Needed: 42,000 a year of a small clip that holds a chain of air bellows on the cloth back of a therapy glove.
- Datum: the chain's axis, midway along the clip. The cloth lies 10.5 mm below.
- Grips a hard plastic node with ribs 10.6 mm across, 9.6 mm long between its flanges. Two ledges lie 1 mm above the axis; over them the node is 8.8 mm wide. Underneath is a flat 7.4 mm wide, 4.9 mm below the axis.
- Clears crimped collars 14.1 mm across, which start 6 mm from the middle, and at the wrist a flange 16 mm across.
- The node is pressed in from above by hand, must not roll, and can be taken out for repair.
- Thrust along the chain up to 26 N, at the wrist end.
- Sewn to the cloth by machine.

Pressing in by hand suggests a snap fit, and PA6 is tough enough for one. Two cheeks 1.3 mm thick end in hooks 9.2 mm apart. As the 10.6 mm ribs pass, each cheek springs out 0.7 mm over about 6.9 mm, a strain of 1.5 x 1.3 x 0.7 / 6.9² = 3%.

The hooks close over the ledges with 0.4 mm of play. The node's flat lies 0.1 mm above a web, which stops it rolling. The clip is 9.3 mm long, so the flanges bear on its ends and take the 26 N.

The sole is 16 mm long and 20 mm wide, and runs on under the collars, about 2 mm clear of them. Its wings have six 1.3 mm needle holes. A window under the web keeps the walls near 1.3 mm. Injection moulded, it drafts both ways from its middle. The needle holes lie across that draw, so the mould also needs a slide under the sole, with six pins for them.

The model, in CadQuery:

```python
"""Saddle. The chain runs along z; the sole lies toward +y, and runs on under both collars."""

import math
import cadquery as cq

PITCH, LEVER = 37, 20  # joint to joint; joint to the axis of the bellows
FINGER_R = 9.5
BELLOWS_L = 19.5
NECK_L = 2.75
COLLAR_D = 14.1
NECK_END = BELLOWS_L / 2 + NECK_L
LINK_L = PITCH - 2 * NECK_END
RIB_D = 10.6
FLANGE_T = 1.2
LEDGE_Y = -1
HOOK_X = 4.6
HOOK_H = 2.3
LEDGE_PLAY = 0.4
KEEL_Y = 4.9
SADDLE_W, SADDLE_WALL, SADDLE_PLAY, SADDLE_L = 13.4, 1.3, 0.1, 16
CLIP_L, COLLAR_ROOM = LINK_L - 2 * FLANGE_T - 0.3, COLLAR_D / 2 + 0.15
SOLE_Y, SOLE_W, SOLE_T = LEVER - FINGER_R, 20, 1
NEEDLE_D, NEEDLE_X, NEEDLE_PITCH = 1.3, 8.2, 3.6  # holes for the bar tacks
SADDLE_HOLES = [(s * NEEDLE_X, k * NEEDLE_PITCH) for s in (-1, 1) for k in (-1, 0, 1)]


def tan(degrees):
    return math.tan(math.radians(degrees))


def rounded(corners):
    """A polygon of (x, y) or (x, y, corner radius)."""
    wire = cq.Wire.makePolygon([cq.Vector(c[0], c[1], 0) for c in corners], close=True)
    for x, y, r in (c for c in corners if len(c) > 2):
        corner = min(wire.Vertices(), key=lambda v: (v.Center() - cq.Vector(x, y, 0)).Length)
        wire = wire.fillet2D(r, [corner])
    return wire


def clip(shrink):
    """Two hooks, a web for the keel to lie on, a window under it, and the sole with its sewing wings; shrink is the draft."""
    out, inner, tip, web = SADDLE_W / 2 - shrink, RIB_D / 2 + SADDLE_PLAY + shrink, HOOK_X + shrink, KEEL_Y + SADDLE_PLAY
    hook, top = LEDGE_Y - LEDGE_PLAY - shrink, LEDGE_Y - LEDGE_PLAY - HOOK_H + shrink
    wing = [(SOLE_W / 2 - shrink, SOLE_Y - shrink, 0.3), (SOLE_W / 2 - shrink, SOLE_Y - SOLE_T + shrink, 0.3), (out, SOLE_Y - SOLE_T + shrink, 0.4)]
    half = wing + [(out, top, 0.4), (inner + 0.2, top), (tip, hook - 0.5), (tip, hook), (inner, hook), (inner, web + shrink, 0.8)]
    outline = rounded(half + [(-x, *rest) for x, *rest in half[::-1]])
    low, high = web + SADDLE_WALL - shrink, SOLE_Y - SADDLE_WALL + shrink
    window = rounded([(-inner, low, 0.8), (inner, low, 0.8), (inner, high, 0.8), (-inner, high, 0.8)])
    return outline, window


sections = [
    [wire.translate(cq.Vector(0, 0, z)) for wire in clip(z * tan(0.6))]
    for z in (0, SADDLE_L / 2)
]
outside, window = [cq.Solid.makeLoft(list(wires), True) for wires in zip(*sections)]

collar_room = (
    cq.Workplane("YZ", origin=(-SOLE_W, 0, 0))
    .polyline([(-RIB_D, CLIP_L / 2), (COLLAR_ROOM, CLIP_L / 2), (COLLAR_ROOM + 1, SADDLE_L), (-RIB_D, SADDLE_L)])
    .close()
    .extrude(2 * SOLE_W)
    .edges(cq.selectors.NearestToPointSelector((0, COLLAR_ROOM, CLIP_L / 2)))
    .fillet(0.3)
)

needles = (
    cq.Workplane("XZ", origin=(0, SOLE_Y, 0))
    .pushPoints(SADDLE_HOLES)
    .circle(NEEDLE_D / 2)
    .extrude(2 * SOLE_T, both=True)
)

result = (
    cq.Workplane(obj=outside)
    .cut(cq.Workplane(obj=window))
    .cut(collar_room)
    .mirror("XY", union=True)
    .cut(needles)
)
```
